A servo's last gear carries the arm outside the case. Heights are from the case's outer roof.
- Driver: 8 teeth, module 0.3, shift +0.3, 20°, 5.5 mm away, from −4.3 to −1.25 mm. Ratio 3.5:1. Its 9.26 mm wheel turns below −4.3 mm.
- Bush: 4.05 mm bore, 5.6 mm outside, from −1.7 to 0 mm; the roof's underside is at −1.0 mm. It takes upward pull.
- Sensor shaft: 1 mm, ending at −1.0 mm, last 1.3 mm flatted to 0.8 mm; at neutral the flat faces away from the driver. It takes downward push and turns with the gear.
- A free gear's hub ends at −4.15 mm; don't load it.
- Stop ribs: inner radius 4.6 mm, faces at ±102° from neutral (straight away from the driver), down to −5.6 mm; travel ±90°. The wall is at 4.9 mm.
- Arm: 24-tooth, 3.92 mm socket, floor at +3.3 mm; its 1.6 mm screw reaches 3.2 mm below.
- Stall: 0.118 N·m.
- 200,000 a year.

One moulding combines wheel, journal, spline and stop. At stall its teeth carry 0.118 N·m / 4.28 mm = 28 N plus friction, so it is PA6-GF30, with 28 teeth on a 2.95 mm face.

The 4 mm journal is just larger than the spline, which can therefore pass through the bush. A 6 mm recess in the wheel's top takes the bush's end, and its floor carries a pull. The shaft's end meets the bottom of its bore, so a push bypasses the free gear, 0.05 mm below. A tight flat in the bore turns the shaft without play.

The lug points away from the driver and never reaches the mesh. At 24° wide it gives ±90°, and at radius 4.84 mm it overlaps the ribs by 0.24 mm.

A lower recess leaves a 1.2 mm web. The screw's pilot is 1.35 mm across and 3.7 mm deep. The gates sit in a shallow well at the spline's end, below the rim that seats the arm.

The part in CadQuery (millimetres):

```python
"""Output gear.

z = 0 is the wheel's underside, 4.1 mm below the case's outer roof; z points up to the arm, and the driver stands on -x.
HEIGHT, ROOF, OUTPUT_Z, POT_SHAFT_TOP and SPLINE_TOP are heights from the case's base.
"""

from math import acos, cos, degrees, pi, radians, sin, tan
import cadquery as cq

HEIGHT = 22.7
LID = 1.0
INSIDE_R = 0.3
LEAD_IN = 0.2
STAGE_4 = (0.3, (8, 0.3, 3.18, 1.94, 0.12), (28, 0.06, 8.94, 7.74, 0.14))
PRESSURE_ANGLE, BACKLASH = 20, 0.02  # with the gears centred; their bearings' play adds to it
OUTPUT_Z = 18.6
OUTPUT_FACE = 2.95
ROOF_PLAY = 0.1
DIMPLE_DEPTH = 0.15
PIN_LEAD_IN = 0.1
ROOF = HEIGHT - LID
SPLINE_TEETH, SPLINE_D = 24, 3.92
SPLINE_ROOT_D, SPLINE_L, SPLINE_TOP = 3.52, 3.1, 26.0
JOURNAL_D = 4.0
SLEEVE_DROP = 0.7
HORN_PILOT_D, HORN_PILOT_DEPTH = 1.35, 3.7
GATE_WELL_D = 2.9  # the gates lie below the rim that the horn seats on
RECESS_D, HUB_D, RECESS_DEPTH = 6.0, 3.2, 1.1
LUG_R, LUG_INNER_R, LUG_ANGLE, LUG_DROP = 4.84, 3.4, 24, 1.5
POT_SHAFT_D = 1.0
POT_SHAFT_TOP = 21.7
POT_FLAT, POT_FLAT_L, FLAT_PRESS = 0.8, 1.3, 0.03
BACKING_PLAY = 0.1
KIT_SCREW_D = 1.6


def polar(r, angle):
    return r * cos(radians(angle)), r * sin(radians(angle))


def sector(z, inner, outer, start, end):
    middle = (start + end) / 2
    return (
        cq.Workplane("XY", origin=(0, 0, z))
        .moveTo(*polar(outer, start))
        .threePointArc(polar(outer, middle), polar(outer, end))
        .lineTo(*polar(inner, end))
        .threePointArc(polar(inner, middle), polar(inner, start))
        .close()
    )


def involute_teeth(module, gear, gap_behind):
    """A spur gear's outline with rounded roots. A tooth points to +x; or a gap to -x, where the mate stands on that side."""
    count, shift, tip_d, root_d, round_h = gear
    alpha, step, first = radians(PRESSURE_ANGLE), 360 / count, gap_behind * (180 + 180 / count)
    base_r, tip_r, root_r = module * count / 2 * cos(alpha), tip_d / 2, root_d / 2
    foot_r = root_r + round_h
    start_r = max(base_r, foot_r)

    def half(r):
        roll = acos(min(base_r / r, 1))
        return degrees((pi / 2 + 2 * shift * tan(alpha) - BACKLASH / 2 / module) / count + tan(alpha) - alpha - tan(roll) + roll)

    radii = [start_r + (tip_r - start_r) * (k / 4) ** 1.5 for k in range(5)]
    outline = cq.Workplane("XY").moveTo(*polar(foot_r, first - half(foot_r)))
    for a in (first + k * step for k in range(count)):
        if start_r > foot_r:
            outline = outline.lineTo(*polar(start_r, a - half(start_r)))
        outline = (
            outline.spline([polar(r, a - half(r)) for r in radii])
            .threePointArc(polar(tip_r, a), polar(tip_r, a + half(tip_r)))
            .spline([polar(r, a + half(r)) for r in reversed(radii)])
        )
        if start_r > foot_r:
            outline = outline.lineTo(*polar(foot_r, a + half(foot_r)))
        outline = outline.threePointArc(polar(root_r, a + step / 2), polar(foot_r, a + step - half(foot_r)))
    return outline.close()


def serration(z):
    """The 24-tooth, 3.92 mm servo spline."""
    step = 360 / SPLINE_TEETH
    tooth = [(SPLINE_ROOT_D, -0.42), (SPLINE_D, -0.1), (SPLINE_D, 0.1), (SPLINE_ROOT_D, 0.42)]
    points = [polar(d / 2, (k + part) * step) for k in range(SPLINE_TEETH) for d, part in tooth]
    return cq.Workplane("XY", origin=(0, 0, z)).polyline(points).close()


def d_shaft(length, tight=0.0):
    """The potentiometer shaft's end, with its flat toward +x."""
    beyond_flat = (
        cq.Workplane("XY")
        .box(POT_SHAFT_D, 2 * POT_SHAFT_D, length, centered=(False, True, False))
        .translate((POT_FLAT - POT_SHAFT_D / 2 - tight, 0, 0))
    )
    return cq.Workplane("XY").circle(POT_SHAFT_D / 2).extrude(length).cut(beyond_flat)


top, thrust = SPLINE_TOP - OUTPUT_Z, ROOF - SLEEVE_DROP - ROOF_PLAY - OUTPUT_Z
module, _, wheel = STAGE_4
gear = involute_teeth(module, wheel, True).extrude(OUTPUT_FACE)

# Cored from both sides; the upper floor runs on the end of the top cover's bush
gear = gear.faces(">Z").workplane(origin=(0, 0, 0)).hole(RECESS_D, OUTPUT_FACE - thrust)
gear = gear.cut(cq.Workplane("XY").circle(RECESS_D / 2).circle(HUB_D / 2).extrude(RECESS_DEPTH))
gear = (
    gear.edges("%CIRCLE")
    .edges(cq.selectors.BoxSelector((-1, -1, RECESS_DEPTH - 0.01), (1, 1, RECESS_DEPTH + 0.01)))
    .fillet(INSIDE_R)
)

# Journal, then the spline
gear = gear.union(cq.Workplane("XY", origin=(0, 0, thrust)).circle(JOURNAL_D / 2).extrude(top - SPLINE_L - thrust))
gear = gear.union(serration(top - SPLINE_L).extrude(SPLINE_L))
gear = gear.cut(
    cq.Workplane("XZ")
    .polyline([(SPLINE_ROOT_D / 2 - 0.05, top), (SPLINE_D / 2 + 0.05, top - 1.5 * LEAD_IN), (SPLINE_D / 2 + 0.05, top)])
    .close()
    .revolve(360, (0, 0), (0, 1))
)

# Stop lug, on the side that never meshes
gear = gear.union(sector(-LUG_DROP, LUG_INNER_R, LUG_R, -LUG_ANGLE / 2, LUG_ANGLE / 2).extrude(LUG_DROP + OUTPUT_FACE))

# The potentiometer shaft's round steadies the gear, its flat is pressed in, and its end is the stop that keeps a push off the free gear below
floor = POT_SHAFT_TOP - OUTPUT_Z
gear = gear.cut(cq.Workplane("XY").circle(POT_SHAFT_D / 2).extrude(floor - POT_FLAT_L + BACKING_PLAY))
gear = gear.cut(d_shaft(floor, FLAT_PRESS))
gear = gear.cut(
    cq.Workplane(obj=cq.Solid.makeCone(POT_SHAFT_D / 2 + PIN_LEAD_IN, POT_SHAFT_D / 2 - PIN_LEAD_IN, 2 * PIN_LEAD_IN))
)

# The gates' well, and the pilot for the horn screw
gear = gear.faces(">Z").workplane(origin=(0, 0, 0)).hole(GATE_WELL_D, DIMPLE_DEPTH)
gear = (
    gear.faces(">Z")
    .workplane(offset=-DIMPLE_DEPTH, origin=(0, 0, 0))
    .cskHole(HORN_PILOT_D, KIT_SCREW_D, 82, HORN_PILOT_DEPTH - DIMPLE_DEPTH)
)

result = gear
```
